Between the motor's worm and the pad gear of a window robot sits one double gear; that is your part. It turns on a fixed 4 mm pin in a greased case.

Measure from the pin's axis and the lower thrust face. The upper thrust face is at 15.1 mm, and the case is 16.3 mm in radius. The worm is steel, single start, right hand, module 1, 8 mm pitch diameter, 7.2 degrees lead angle. Its axis runs 18.2 mm away in x, parallel to y, at 12.4 mm height. The pad gear has 55 teeth, module 1, 20 degrees, shift -0.3. Its axis is 34.1 mm away, at 215.4 degrees from x, and its teeth span -0.1 to 7.5 mm.

The wheel goes in from above, after the worm. We need 28:1 at the worm and 55:13 at the pad gear, 0.41 N m at peak, about 300 rpm, and 120,000 pieces a year.

Both gears have to stay in line and the load is small, so they are one piece of PA6, which runs quietly on a steel worm in grease. It is moulded with its pinion and a plain rim. The bore is then reamed to 4.1 mm, and the 28 teeth are hobbed on an arbor through it, so they run true to the pin.

The teeth that meet the worm are plain helical ones, 5 mm wide at 7.2 degrees. A hollowed rim would carry more, but it could not be turned down past a worm already in place. At peak they see 0.41 / 0.0141 = 29 N.

The pinion has 13 teeth, 8 mm long. A shift of +0.3 keeps so few teeth from being undercut. A short cone joins it to the wheel.

The piece is 14.7 mm long, which leaves 0.4 mm of end play. A recess from above leaves a 2 mm web and an even rim. The gate stands in that recess, clear of the thrust face.

CAD program (build123d, mm):

```python
"""Worm wheel. Right-hand helical teeth for the worm, over the pinion for the pad gear. It runs in grease on a fixed pin.

The pin's axis is the z axis. The case's lower thrust face lies at z = 17.8; the piece is drawn from z = 18, midway in its end play.
"""

import math
from build123d import *

WALL = 2
DRAFT = 0.6
PLAY = 0.1
MODULE, PRESSURE_ANGLE, BACKLASH = 1, 20, 0.1
IDLER_TEETH, PINION_TEETH, GEAR_TEETH, SHIFT = 28, 13, 55, 0.3
WORM_U, AXIS_Z = 46, 30.2
WORM_PITCH_D = 8
HELIX = math.degrees(math.asin(MODULE / WORM_PITCH_D))
WORM_LEAD = math.pi * MODULE / math.cos(math.radians(HELIX))
IDLER_PITCH_R = IDLER_TEETH * WORM_LEAD / (2 * math.pi)
IDLER_REACH, IDLER_U = MODULE * (PINION_TEETH + GEAR_TEETH) / 2 + PLAY, WORM_U - WORM_PITCH_D / 2 - IDLER_PITCH_R - PLAY
IDLER_ANGLE = math.degrees(math.acos(IDLER_U / IDLER_REACH))
IDLER_W = 5
IDLER_BORE = 4.1
IDLER_GATE = (8, 0)
PINION_Z = (18, 26)
PIN_D = 4
GATE_STUB = 2.6
STANDING = (Align.CENTER, Align.CENTER, Align.MIN)
CUT = Mode.SUBTRACT


def lean(height, angle=DRAFT):
    return abs(height) * math.tan(math.radians(angle))


def polar(radius, angle):
    return radius * math.cos(math.radians(angle)), radius * math.sin(math.radians(angle))


def drafted(sketch, root, tip, angle=DRAFT):
    """A sketch at height root, drawn up or down to height tip, narrowing by the draft angle."""
    solids = []
    for face in sketch.faces():
        face = face if face.normal_at().Z > 0 else -face
        solid = Solid.extrude_taper(face, (0, 0, abs(tip - root)), angle) if angle else Solid.extrude(face, (0, 0, abs(tip - root)))
        solids.append(Pos(0, 0, root) * (solid if tip > root else solid.mirror(Plane.XY)))
    return solids


def draw(sketch, root, tip, angle=DRAFT, mode=Mode.ADD):
    add(drafted(sketch, root, tip, angle), mode=mode)


def posts(points, root, tip, diameter, angle=DRAFT, mode=Mode.ADD):
    """Round bosses, or cored holes, of that diameter at the tip and wider at the root."""
    wide, narrow = diameter / 2 + lean(tip - root, angle), diameter / 2
    with Locations(*[(x, y, min(root, tip)) for x, y in points]):
        if angle:
            Cone(*((wide, narrow) if tip > root else (narrow, wide)), abs(tip - root), align=STANDING, mode=mode)
        else:
            Cylinder(narrow, abs(tip - root), align=STANDING, mode=mode)


def holes(points, mouth, end, diameter):
    posts(points, mouth, end, diameter, 0, CUT)


def turned(profile, mode=Mode.ADD):
    """Revolves a closed profile of (radius, z) corners about the z axis; a third number rounds that corner."""
    revolve(Plane.XZ * outline(profile), Axis.Z, mode=mode)


def outline(corners, radius=0):
    with BuildSketch() as sketch:
        with BuildLine():
            Polyline(*[corner[:2] for corner in corners], close=True)
        make_face()
        for x, y, *rounding in corners:
            if rounding or radius:
                fillet(sketch.vertices().sort_by_distance((x, y, 0))[0], rounding[0] if rounding else radius)
    return sketch.sketch


def about(middle, width):
    return middle - width / 2, middle + width / 2


CENTRE = [(0, 0)]


def gear_plan(teeth, shift=0, helix=0):
    """Involute teeth with round roots, seen along the axis; a gap looks toward +x."""
    slant, flank = math.cos(math.radians(helix)), math.tan(math.radians(PRESSURE_ANGLE))
    pitch_r, angle, thickness = MODULE * teeth / 2 / slant, math.atan(flank / slant), (MODULE * (math.pi / 2 + 2 * shift * flank) - BACKLASH) / slant
    base_r, root_r, tip_r = pitch_r * math.cos(angle), pitch_r + MODULE * (shift - 1.25), pitch_r + MODULE * (shift + 1)

    def half_tooth(radius):
        here = math.acos(base_r / radius)
        return math.degrees(thickness / (2 * pitch_r) + math.tan(angle) - angle - math.tan(here) + here)

    foot_r, pitch = max(base_r, root_r + 0.3 * MODULE), 360 / teeth
    radii = (foot_r, 0.6 * foot_r + 0.4 * tip_r, tip_r)
    edges = []
    for tooth in range(teeth):
        middle = (tooth + 0.5) * pitch
        rising = [polar(r, middle - half_tooth(r)) for r in radii]
        falling = [polar(r, middle + half_tooth(r)) for r in radii[::-1]]
        root = [falling[-1], polar(root_r, middle + pitch / 2), polar(foot_r, middle + pitch - half_tooth(foot_r))]
        edges += [Edge.make_three_point_arc(*rising), Edge.make_line(rising[-1], falling[0]), Edge.make_three_point_arc(*falling), Edge.make_three_point_arc(*root)]
    return Face(Wire(edges))


low, high = about(AXIS_Z, IDLER_W)
twist = math.degrees(IDLER_W * math.tan(math.radians(HELIX)) / IDLER_PITCH_R)
hub, waist, rim = PIN_D / 2 + WALL, MODULE * (PINION_TEETH / 2 + SHIFT + 1) + 0.2, IDLER_PITCH_R - 3.2 * MODULE
with BuildPart() as wheel:
    add(Solid.extrude_linear_with_rotation(Pos(0, 0, low) * Rot(0, 0, -twist / 2) * gear_plan(IDLER_TEETH, helix=HELIX), (0, 0, low), (0, 0, IDLER_W), twist))
    posts(CENTRE, low, PINION_Z[1], 2 * waist, 10)
    draw(Rot(0, 0, IDLER_ANGLE) * gear_plan(PINION_TEETH, SHIFT), *PINION_Z, 0)
    turned([(hub, high), (hub + 0.1, low), (waist - WALL, low), (waist - WALL + 0.1, low + WALL), (rim - 0.1, low + WALL), (rim, high)], CUT)
    posts([IDLER_GATE], low + WALL, high, GATE_STUB, 2)  # it is gated here, clear of the thrust face
    holes(CENTRE, PINION_Z[0], high, IDLER_BORE)
    posts(CENTRE, PINION_Z[0], PINION_Z[0] + 0.4, IDLER_BORE, 45, CUT)

result = wheel.part
```
